In a drone's outrunner motor this part joins the spinning magnet ring to the shaft and drives the propeller. Heights are measured from the motor's mounting face.

The ring is 114 mm outside with a 110.6 mm bore at its top and ends at z = 46; its magnets end at z = 42 and need a stop there. The shaft is 14.99 mm, with a 20 mm head above z = 63. The upper bearing's inner ring, 15 to 20.4 mm across, ends at z = 49 and must be held down; the fixed hub round it, 40 mm across, ends at the same height. Windings reach z = 46 between radii of 36 and 50 mm. The propeller's hub sits at z = 63 on four M4 screws on a 31 mm circle, which reach 10.4 mm down.

It turns at up to 3,700 rpm with 15 N m and 368 N of thrust, and should let cooling air through and water out. 800 a year.

The ring must run true to the shaft, so I turn the ring's spigot and the shaft's bore in one chucking, from 6061 to keep the spinning mass low.

The spigot is 110.55 mm, which leaves 0.05 mm for adhesive. Peak torque is only 15 / 0.0553 = 271 N at that radius; over a 3 mm bonded land this is about 0.26 MPa. The ring seats on a shoulder at z = 46, and the spigot's end at z = 42 is the magnets' stop.

The shaft is pressed into a 14.95 mm bore. A 19 mm nose touches only the bearing's inner ring; the rest of the 42 mm boss starts 2 mm higher, clear of the fixed hub. The boss is 12 mm thick, so the propeller's screws find full thread, and torque passes straight from cap to propeller without using the shaft.

Between boss and rim the cap is 3 mm thick, with six milled windows and 11 mm spokes.

CAD program (CadQuery, mm):

```python
"""Rotor cap."""

import math
import cadquery as cq

ARM_ANGLES = (45, 135, 225, 315)  # of the propeller's four screws, from +x
LEAD = 0.5  # lead-in chamfer
MOTOR_D = 114
MOTOR_H = 63
BEARING_BORE = 15
BEARING_W = 9
BEARING_ZS = (4, 40)
HUB_TOP = BEARING_ZS[1] + BEARING_W
STATOR_Z = 20
STACK = 22
RING_BORE = 110.6
RING_Z = 15.5
RING_H = 30.5
CAP_T, CAP_VENTS, SPOKE_W, VENT_R = 3, (6, 26, 49), 11, 4.5
SHAFT_D = BEARING_BORE - 0.01
HUB_PCD = 31


def polar(r, angle, aside=0):
    a = math.radians(angle)
    return r * math.cos(a) - aside * math.sin(a), r * math.sin(a) + aside * math.cos(a)


def about_z(profile):
    """Half section of a round piece from (diameter, z) pairs."""
    return cq.Workplane("XZ").polyline([(d / 2, z) for d, z in profile]).close()


def vents(count, inner, outer):
    """Windows between spokes; the first is centred on +x."""
    half = SPOKE_W / 2
    r_in, r_out = math.sqrt(inner**2 - half**2), math.sqrt(outer**2 - half**2)
    window = (
        cq.Workplane("XY")
        .moveTo(*polar(r_in, -180 / count, half))
        .lineTo(*polar(r_out, -180 / count, half))
        .threePointArc((outer, 0), polar(r_out, 180 / count, -half))
        .lineTo(*polar(r_in, 180 / count, -half))
        .threePointArc((inner, 0), polar(r_in, -180 / count, half))
        .close()
        .extrude(MOTOR_H)
        .edges("|Z")
        .fillet(VENT_R)
    )
    return [window.rotate((0, 0, 0), (0, 0, 1), i * 360 / count) for i in range(count)]


RING_TOP, CAP_BOSS_D, CAP_NOSE_D, CAP_SKIRT_D, CAP_BORE = RING_Z + RING_H, 42, 19, RING_BORE - 3, SHAFT_D - 0.04
CAP_SPIGOT = STATOR_Z + STACK  # its end is the magnets' shoulder
CAP_OUTSIDE = [(RING_BORE - 1.05, CAP_SPIGOT), (RING_BORE - 0.05, CAP_SPIGOT + LEAD), (RING_BORE - 0.05, RING_TOP), (MOTOR_D, RING_TOP), (MOTOR_D, MOTOR_H - 3), (MOTOR_D - 6, MOTOR_H)]
CAP_INSIDE = [(CAP_BORE + 1, MOTOR_H), (CAP_BORE, MOTOR_H - LEAD), (CAP_BORE, HUB_TOP), (CAP_NOSE_D, HUB_TOP), (CAP_NOSE_D, HUB_TOP + 2), (CAP_BOSS_D, HUB_TOP + 2),
              (CAP_BOSS_D, MOTOR_H - CAP_T), (CAP_SKIRT_D, MOTOR_H - CAP_T), (CAP_SKIRT_D, CAP_SPIGOT)]
HUB_SCREWS = [polar(HUB_PCD / 2, a) for a in ARM_ANGLES]

part = about_z(CAP_OUTSIDE + CAP_INSIDE).revolve(360, (0, 0, 0), (0, 1, 0))
for window in vents(*CAP_VENTS):
    part = part.cut(window)
part = part.cut(cq.Workplane("XY").pushPoints(HUB_SCREWS).circle(4 / 2).extrude(MOTOR_H))  # M4

result = part
```
